Liquid spilt while filling a drone's tank must not run forward into the electronics. Design the wall between them, 1,000 a year.

Datum: the deck's top face on the centre line, y rearward from the craft's centre. The wall's middle plane stands at y = -152.5. At x = ±83.1 it turns 49° rearward to follow the canopy's edge. A push-on foam seal for 1 mm sheet sits on the top edge and meets the canopy.

For that seal, the edge must pass through these heights, measured along the wall from its middle: 86 mm at 0, 84 at 30, 77 at 60, 66 at 81 to 85, 58 at 97, 31 at 170, 6 at 194.

Two M3 x 6 screws come up through the 3 mm deck at (±44, -142). The tank's underside is 4 mm above the deck from y = -145 rearward. The joint along the deck is bedded in sealant. The wall carries no load beyond the seal's squeeze.

The seal asks for 1 mm sheet. I use 5052-H32 aluminium, which bends at a 1 mm inside radius and stands up to wet service. The outline is lasered, so the sloping top edge costs nothing extra.

Two upright bends make the wings. A third turns a foot rearward, 17 mm from the wall's middle plane, so the screws are reached from below the deck. The foot has to slip under the tank: 1 mm of sheet, the 1.5 mm head of a clinch nut and 0.5 mm of screw tip make 3 mm, which leaves 1 mm. The 4.2 mm holes take those nuts.

The foot is only 104 mm wide and stops well short of the wing bends. The three bends therefore never cross, and the blank folds on a plain brake. A 1 mm relief at each end of the foot keeps its bend from tearing the wall. The sealant closes those reliefs.

CAD program (CadQuery, mm):

```python
"""Bulkhead. Its foot lies under the tank's shoulder. z is measured from the ground: the deck's top face is at z = 313."""

import math
import cadquery as cq

ARM_Z = 290
CLINCH_HOLE = 4.2
PLATE_T = 3
FRAME_GAP = 40
CEILING_Z = ARM_Z + FRAME_GAP / 2
DECK_Z = CEILING_Z + PLATE_T
TAIL_X, TAIL_Y, TAIL_ANGLE = 82, -150, 49
BULKHEAD_T, BULKHEAD_R, BULKHEAD_FOOT, BULKHEAD_SCREW = 1, 1, 17, (44, -142)
BULKHEAD_TOP = [(0, 86), (30, 84), (60, 77), (81, 66), (85, 66), (97, 58), (170, 31), (194, 6)]  # along the wall from its middle, and above the deck
TRIM_W = 5
TRIM_GRIP = 4
SIDES = (-1, 1)


def tan(degrees):
    return math.tan(math.radians(degrees))


def polar(r, degrees):
    return r * math.cos(math.radians(degrees)), r * math.sin(math.radians(degrees))


def both(points):
    """Each point of the right side and its twin on the left."""
    return [(s * x, y) for x, y in points for s in SIDES]


def whole(half):
    """A symmetric outline from its right half."""
    return [*half, *((-x, y) for x, y in reversed(half) if x)]


BULKHEAD_X, BULKHEAD_Y = TAIL_X + TRIM_W / 2 * tan(TAIL_ANGLE / 2), TAIL_Y - TRIM_W / 2  # where its wings begin
BULKHEAD_FOOT_X = BULKHEAD_SCREW[0] + 8


def bulkhead_side(station, out):
    """In plan, the right side's corner and its end at a station, on a line moved outwards from the middle of the sheet."""
    x, y = BULKHEAD_X + out * tan(TAIL_ANGLE / 2), BULKHEAD_Y - out
    dx, dy = polar(station - BULKHEAD_X, TAIL_ANGLE)
    nx, ny = polar(out, TAIL_ANGLE - 90)
    return [(x, y), (BULKHEAD_X + dx + nx, BULKHEAD_Y + dy + ny)]


def under_bulkhead_top():
    """All that lies within its edge, in the middle and on both wings."""
    corner, end, lap = BULKHEAD_X, BULKHEAD_TOP[-1][0], 1.5
    low, shoulder = -2 * TRIM_GRIP, BULKHEAD_TOP[3][1]
    plane = cq.Workplane("XZ", origin=(0, BULKHEAD_Y, DECK_Z))
    middle = (
        plane.polyline(whole([*BULKHEAD_TOP[:4], (corner + lap, shoulder), (corner + lap, low)]))
        .close()
        .extrude(TRIM_W, both=True)
    )
    wing = (
        plane.polyline([(corner - lap, shoulder), *BULKHEAD_TOP[4:], (end, low), (corner - lap, low)])
        .close()
        .extrude(TRIM_W, both=True)
        .rotate((corner, BULKHEAD_Y, 0), (corner, BULKHEAD_Y, 1), TAIL_ANGLE)
    )
    return middle.union(wing).union(wing.mirror("YZ"))


bend = BULKHEAD_R + BULKHEAD_T
station = BULKHEAD_TOP[-1][0]
front, back = BULKHEAD_Y - BULKHEAD_T / 2, BULKHEAD_Y + BULKHEAD_T / 2

# the wall and its wings
wall = (
    cq.Workplane("XY", origin=(0, 0, DECK_Z))
    .polyline(whole([*bulkhead_side(station, BULKHEAD_T / 2), *reversed(bulkhead_side(station, -BULKHEAD_T / 2))]))
    .close()
    .extrude(100)
)
wall = wall.edges("|Z").filter(lambda e: BULKHEAD_Y < e.Center().y < BULKHEAD_Y + BULKHEAD_T).fillet(BULKHEAD_R)
wall = wall.edges("|Z").filter(lambda e: e.Center().y < BULKHEAD_Y - BULKHEAD_T / 4).fillet(bend)
wall = wall.intersect(under_bulkhead_top())

# room for the foot's bend
notch = cq.Workplane("XY", origin=(0, BULKHEAD_Y, DECK_Z)).box(
    2 * (BULKHEAD_FOOT_X + BULKHEAD_T), 2, bend + BULKHEAD_T, centered=(True, True, False)
)

# the foot
foot_end, foot_top = BULKHEAD_Y + BULKHEAD_FOOT, DECK_Z + BULKHEAD_T / 2 + 2 * bend
foot = (
    cq.Workplane("YZ", origin=(-BULKHEAD_FOOT_X, 0, 0))
    .polyline([
        (front, DECK_Z),
        (foot_end, DECK_Z),
        (foot_end, DECK_Z + BULKHEAD_T),
        (back, DECK_Z + BULKHEAD_T),
        (back, foot_top),
        (front, foot_top),
    ])
    .close()
    .extrude(2 * BULKHEAD_FOOT_X)
    .edges(cq.selectors.NearestToPointSelector((0, back, DECK_Z + BULKHEAD_T)))
    .fillet(BULKHEAD_R)
    .edges(cq.selectors.NearestToPointSelector((0, front, DECK_Z)))
    .fillet(bend)
)

holes = (
    cq.Workplane("XY", origin=(0, 0, DECK_Z))
    .pushPoints(both([BULKHEAD_SCREW]))
    .circle(CLINCH_HOLE / 2)
    .extrude(bend)
)

result = wall.cut(notch).union(foot).cut(holes)
```
